- Supports the conical ends of ten 15 mL tubes at the bottom of a centrifuge bucket.
- Datum: the bucket's floor. The well is 87 mm across, with flats 81.5 and 76 mm apart, R20 blends between the flats and the circle, and an R10 foot.
- Tubes at (±12, 0), (±31.5, ±14) and (±12, ±28.5) mm, with tips 2.5 mm above the floor. Each cone grows from 4 to 16.9 mm across over 22 mm.
- A tube guide with a 44 mm foot stands on top, 19 mm above the floor. It has M4 holes, tapped 13 mm deep, at (0, ±14) mm.
- At 4,500 rpm each tube presses down with about 0.6 kN and the guide with 2 kN.
- Spilt liquid must drain. Autoclaved at 121 °C, out of the bucket.
- 800 a year, without moulds.

A thin tube under 0.6 kN needs support along its cone, so each hole copies the tube's taper. In a 19 mm plate the cone is backed for 16.5 of its 22 mm. Seen from above, that is about 134 mm² a tube, or some 4.5 MPa, which polypropylene bears. It also stands the autoclave.

The plate is milled. It is shallow enough for a short cutter to reach the narrow end of each cone: the holes are step-drilled, then finished with a ball cutter. A 4 mm drain continues below each tip.

The outline follows the well with 0.25 mm of play a side. Its unequal flats stop it turning, and the R10 foot lets it sit flat on the floor.

Two M4 x 30 countersunk screws hold the guide from below. Their heads are sunk 0.3 mm so that they never carry the load, and they reach 11.3 mm into the guide.

The part in OpenSCAD (millimetres):

```openscad
// Cradle: the base of the 15 mL insert, whose upper piece is the tube guide.
// Built from its underside, which stands on the bucket's floor. PIVOT_Z, TIP_Z, RIM_Z and TOP_Z
// count from the rotor's underside, 12.5 mm below that floor.

$fn = 96;

PIVOT_Z = 81;
TIP_Z = 15;  // where the tubes end
BODY_BLEND = 20;
BODY_L = 86;
RIM_H = 9;
WELL_D = 87;
WELL_X = 81.5;
WELL_Y = 76;
WELL_FLOOR = 4.5;
WELL_FOOT = 10;
RING_H = 26;
RIM_Z = PIVOT_Z + RING_H / 2;
TOP_Z = RIM_Z + RIM_H;
INSERT_L = RIM_H + BODY_L - WELL_FLOOR;
INSERT_PLAY = 0.25;  // a side
CRADLE_T = 19;  // the 15 mL insert's base is a piece of its own, so that a short cutter reaches its slender cones
M4_HEAD_D = 8.96;
M4_HOLE_D = 4.2;
M4_SUNK = 0.3;
CRADLE_SCREWS = [[0, 14], [0, -14]];
LEAD_IN = 0.6;
DRAIN_D = 4;
PLACES_15 = concat(
    [[12, 0], [-12, 0]],
    [for (p = [[31.5, 14], [12, 28.5]], i = [1, -1], j = [1, -1]) [i * p[0], j * p[1]]]
);
BORE_15 = 17.3;
TUBE_15 = 16.9;
CONE_15 = 22;
TIP_15 = 2;
SLOPE_15 = (TUBE_15 / 2 - TIP_15) / CONE_15;
APEX_15 = TIP_Z - TIP_15 / SLOPE_15 - TOP_Z;
EPS = 0.01;

// A circle with four blended flats.
module flatted(d, x, y, grow) {
    $fn = 192;
    blend = BODY_BLEND + grow;
    offset(r = blend) offset(delta = -blend)
        intersection() {
            circle(d / 2 + grow);
            square([x + 2 * grow, y + 2 * grow], center = true);
        }
}

module well_outline(grow = 0) {
    flatted(WELL_D, WELL_X, WELL_Y, grow);
}

// Lead-in, bore, cone and drain, from the insert's top face.
module tube_hole(bore, slope, apex) {
    r = bore / 2;
    drain = DRAIN_D / 2;
    rotate_extrude()
        polygon([
            [0, -INSERT_L - EPS],
            [drain, -INSERT_L - EPS],
            [drain, apex + drain / slope],
            [r, apex + r / slope],
            [r, -LEAD_IN],
            [r + LEAD_IN, 0],
            [0, 0]
        ]);
}

// Clearance hole, countersunk at 90 degrees from the underside.
module screw_hole() {
    sink = M4_HEAD_D / 2 + M4_SUNK + EPS;
    translate([0, 0, -EPS]) {
        cylinder(h = CRADLE_T + 2 * EPS, d = M4_HOLE_D);
        cylinder(h = sink, r1 = sink, r2 = 0);
    }
}

// The outline, with its bottom edge rounded by WELL_FOOT.
module body() {
    hull() {
        for (a = [0 : 5 : 85])
            translate([0, 0, WELL_FOOT * (1 - cos(a))])
                linear_extrude(EPS)
                    well_outline(-INSERT_PLAY - WELL_FOOT * (1 - sin(a)));
        translate([0, 0, WELL_FOOT])
            linear_extrude(CRADLE_T - WELL_FOOT)
                well_outline(-INSERT_PLAY);
    }
}

module cradle() {
    difference() {
        body();
        for (p = PLACES_15)
            translate([p[0], p[1], INSERT_L])
                tube_hole(BORE_15, SLOPE_15, APEX_15);
        for (p = CRADLE_SCREWS)
            translate(p) screw_hole();
    }
}

cradle();
```
